In a dry slip clutch, two gears are squeezed between friction washers by one spring. Three plates, one at each end and one between the gears, turn with the shaft and rub on the washers.

- Shaft: 7.98 across, with a flat 3 from its axis. The plates must slide along it.
- Washers: 8.4 inside, 18 outside, 1 thick. Each lies in a gear's recess, 18.4 across and 1.5 deep, which the plate should close against dust.
- The two gears must stay at least 0.5 apart.
- Spring force up to 73 N. The middle plate passes 0.26 N m.
- No grease may be used, and steam can reach the bay.
- 900 a year.

A flat disc with a D-shaped hole does it all, so it is laser-cut from 304, which won't rust against the lining. Tumbling takes off the burr that would score the washer.

At 18 across, the disc covers the whole washer and still enters the recess with 0.2 all round. The washer fills 1 of the recess's 1.5, so the plate sinks in by 0.5 and closes it. With a thickness of 2, the middle plate sinks into both gears and keeps them 1 apart.

The hole is 8.2 with its flat 3.1 from the axis, which leaves 0.1 to slide when the spring is reset. The shaft's flat is 5.3 wide, so 0.26 N m presses on its edge with about 260 / 2.6 = 100 N, spread over the 2 mm thickness.

The part in build123d (millimetres):

```python
"""Clutch plate."""

from build123d import *

SHAFT_D = 8
PLATE_T = 2
CLUTCH_D = 18
CLUTCH_FLAT = 3


def clutch_plate_outline():
    with BuildSketch() as hole:
        Circle(SHAFT_D / 2 + 0.1)
        with Locations((CLUTCH_FLAT + 0.1, 0)):
            Rectangle(SHAFT_D, SHAFT_D, align=(Align.MIN, Align.CENTER), mode=Mode.SUBTRACT)
    with BuildSketch() as outline:
        Circle(CLUTCH_D / 2)
        add(hole.sketch, mode=Mode.SUBTRACT)
    return outline.sketch


with BuildPart() as plate:
    extrude(clutch_plate_outline(), amount=PLATE_T)

result = plate.part
```
